A blast damper's foot is pinned in a narrow pocket of a soil tiller. The pocket is wider than the damper's eye, and a spacer on each side keeps the eye in the middle.

- The pocket's cheeks are 60 mm apart and 15 mm thick, with holes of 25.3 mm.
- The eye is 28 mm wide and needs a gap of 30.
- A 25 mm pin runs through cheeks, spacers and eye.
- The pocket's floor is 44 mm from the pin's axis.
- A blast puts up to 50 kN on the pin, half to each side.
- Soil and water get in.
- The spacer must stay in place when the pin is drawn.
- 16 a year.

Left free, the eye could slide 16 mm to either side and the pin would bend over a 60 mm span. A collar 15 mm long on each cheek closes the gap to the 30 mm that the eye needs.

It is turned from S355 and welded to its cheek, so it can't drop into the pocket when the pin comes out. The bore is 25.3 mm, the same as the cheek's hole, and the pin slides through both.

Cheek and collar together support the pin over 30 mm. Half the blast force then presses with 25,000 N / (25 x 30 mm) = 33 MPa.

An outside diameter of 45 mm leaves a wall of nearly 10 mm, which stands up to the weld, and keeps 21 mm free above the floor so that soil can slide out. All edges are chamfered by 1 mm.

The part in OpenSCAD (millimetres):

```openscad
// Damper collar.

$fn = 96;

SLIP = 0.3;  // play of a turned part in a cut hole
DAMPER_PIN = 25;
DAMPER_GAP = 30;
POCKET_W = 60;

bore = DAMPER_PIN + SLIP;
outside = 45;
length = (POCKET_W - DAMPER_GAP) / 2;
edge = 1;

// The section of a ring with chamfered edges.
module sleeve(bore, outside, start, end, edge = 1) {
    a = bore / 2;
    b = outside / 2;
    polygon([
        [a + edge, start], [b - edge, start],
        [b, start + edge], [b, end - edge],
        [b - edge, end], [a + edge, end],
        [a, end - edge], [a, start + edge]
    ]);
}

rotate_extrude()
    sleeve(bore, outside, -length / 2, length / 2, edge);
```
